- Keeps a drone's two folded propeller blades from flapping in the van.
- It sits on the arm, a 40 mm round tube, 235 mm inboard of the rotor. Heights count from the tube's axis.
- There the blades lie over the tube with their edges overlapping, 99 mm wide together, between 91 and 108 mm up. They narrow toward their tips, 185 mm further inboard.
- Before flight, a gloved hand slides it inboard off the tips, then takes it off the tube sideways. No tools, no loose pieces.
- It must not mark the blades.
- Only blade weight and road shake load it.
- 600 a year; crews will lose some.

A piece that gets lost should be cheap and single, so I die-cut it from 12 mm foam sheet, which is also soft on the blades.

The blades pass through a closed slot of 102 × 23 mm, from 88 to 111 mm up. That leaves 1.5 mm at each side, and the slot loosens as the holder slides toward the narrower tips. It leaves 3 mm above the blades and 3 mm below; with its floor at 76 mm they could flap 15 mm downward. The blades stay above 90 mm all the way to their tips, so the holder still slides off. The foam round the slot is 12.5 mm wide at the sides and top.

The tube's hole is 39.4 mm, so the foam grips lightly and still slides. Its mouth opens to one side and is 28 mm high. The foam must spread 12 mm to let the tube pass, so it won't fall off by itself. The lower jaw runs on to 58 mm below the axis, and a 12 mm round hole lies between tube and slot. The whole piece measures 127 × 181.5 mm.

CAD program (CadQuery, mm):

```python
"""Blade holder. Hooks on the tube from the side; its mouth lies toward +x.

Drawn flat: y is the height above the tube's axis, which passes through the origin along z."""

import math
import cadquery as cq

OUTER_D = 40
HOLDER_T = 12
HOLDER_W = 127
HOLDER_TOP = 123.5
HOLDER_SLOT = (102, 88, 111)
HOLDER_THROAT = 28
HOLDER_GRIP = 0.6


def polar(r, angle):
    return r * math.cos(math.radians(angle)), r * math.sin(math.radians(angle))


def outline(points, thickness):
    """A polygon; a third number rounds that corner."""
    body = cq.Workplane("XY").polyline([p[:2] for p in points]).close().extrude(thickness)
    for p in points:
        if len(p) > 2 and p[2]:
            corner = cq.selectors.NearestToPointSelector((p[0], p[1], thickness / 2))
            body = body.edges(corner).fillet(p[2])
    return body


(wide, low, high), edge, lip = HOLDER_SLOT, HOLDER_W / 2, HOLDER_THROAT / 2
corners = [(edge, HOLDER_TOP, 12), (edge, 21, 6), (26, lip, 20), (0, lip), (0, -lip), (22, -lip, 6), (edge - 12, -22, 12), (edge - 2, -38, 12),
           (38, -58, 12), (14, -58, 14),
           (-edge, -45, 8), (-edge, HOLDER_TOP, 12)]

tube = cq.Workplane("XY").circle((OUTER_D - HOLDER_GRIP) / 2).extrude(HOLDER_T)
slot = (
    cq.Workplane("XY")
    .center(0, (low + high) / 2)
    .rect(wide, high - low)
    .extrude(HOLDER_T)
    .edges("|Z")
    .fillet(4)
)
# as wide as the foam is thick, and 12.5 from the tube
hole = cq.Workplane("XY").center(*polar(38.5, 75)).circle(HOLDER_T / 2).extrude(HOLDER_T)

result = outline(corners, HOLDER_T).cut(tube).cut(slot).cut(hole)
```
